- Job: centre a tool post on the lathe's stud, pass the nut's 20 kN into the post's body, and carry a dial that can be set to zero.
- Studs vary from 10 to 16 mm; the customer's fitter adapts this part with ordinary tools.
- Body: recess of 30 mm diameter, floor at height 40 with a 20 mm bore, top at 45. Heights are from the lathe's slide.
- Cover: a 0.6 mm sheet with a 27.2 mm hole turns on this part and must stay clear of the body's top.
- Dial: 0.8 mm thick, underside at height 46, hole 25.3 mm. An inward tab 4.7 mm wide, ending 11.5 mm from the axis, must stop it turning.
- An O-ring 22 x 3 holds the dial down.
- The nut's seat may be up to 62 mm high.
- 3,000 a year.

The fitter has to bore this part, so it stays soft: C45 turned from bar, with a 10 mm hole as supplied.

From below, a 29.95 mm seat slips into the recess and rises to 45.2, which holds the cover 0.2 mm off the body. A 27 mm spigot guides the cover and ends at 46, where the dial lies. Above that the disc is 25 mm, so the dial drops over it.

The ring's groove has a 22.3 mm root and its upper wall at 49.4. Above the dial that leaves 2.6 mm for a 3 mm cord, a squeeze of 13%. This groove is also the weakest section: bored to 16 mm, it carries 20,000 / 190 = 105 N/mm², easy for C45.

A milled keyway, 5 mm wide with its floor 11.2 mm from the axis, is open at the top for the dial's tab. The nut sits at 55.3.

The model, in build123d:

```python
"""Centring disc."""

from build123d import *

BODY_H = 45
RECESS_D = 30
RECESS_Z = 40
EDGE = 0.5
DISC_D, DISC_TOP, STUD_HOLE = 25, 55.3, 10  # the hole as supplied; the fitter bores it to suit the lathe's stud
SEAT_D, SEAT_TOP, SPIGOT_D = RECESS_D - 0.05, BODY_H + 0.2, 27  # the cover lies on the seat and turns on the spigot
KEY_W, KEY_FLOOR = 5, 11.2
DIAL_T = 0.8
DIAL_Z = 46
RING_CORD = 3
RING_ROOT_D, RING_GROOVE_W, RING_SQUEEZE = 22.3, 2.9, 0.4  # the groove's upper wall squeezes the ring onto the dial
RING_TOP = DIAL_Z + DIAL_T + RING_CORD - RING_SQUEEZE


def post(d, z0, z1, x=0, y=0):
    """An upright cylinder from z0 to z1."""
    return Solid.make_cylinder(d / 2, z1 - z0, Plane((x, y, z0)))


with BuildPart() as disc:
    add(post(SEAT_D, RECESS_Z, SEAT_TOP))
    add(post(SPIGOT_D, SEAT_TOP, DIAL_Z))
    add(post(RING_ROOT_D, DIAL_Z, DISC_TOP))
    add(post(DISC_D, DIAL_Z, RING_TOP - RING_GROOVE_W))
    add(post(DISC_D, RING_TOP, DISC_TOP))
    add(post(STUD_HOLE, RECESS_Z, DISC_TOP), mode=Mode.SUBTRACT)
    rims = disc.edges().filter_by(GeomType.CIRCLE).group_by(Axis.Z)
    chamfer(rims[0] + rims[-1], EDGE)
    with BuildSketch(Plane.XZ.offset(-KEY_FLOOR)):
        SlotCenterPoint((0, DISC_TOP), (0, DIAL_Z), KEY_W)
    extrude(amount=-KEY_W, mode=Mode.SUBTRACT)

result = disc.part
```
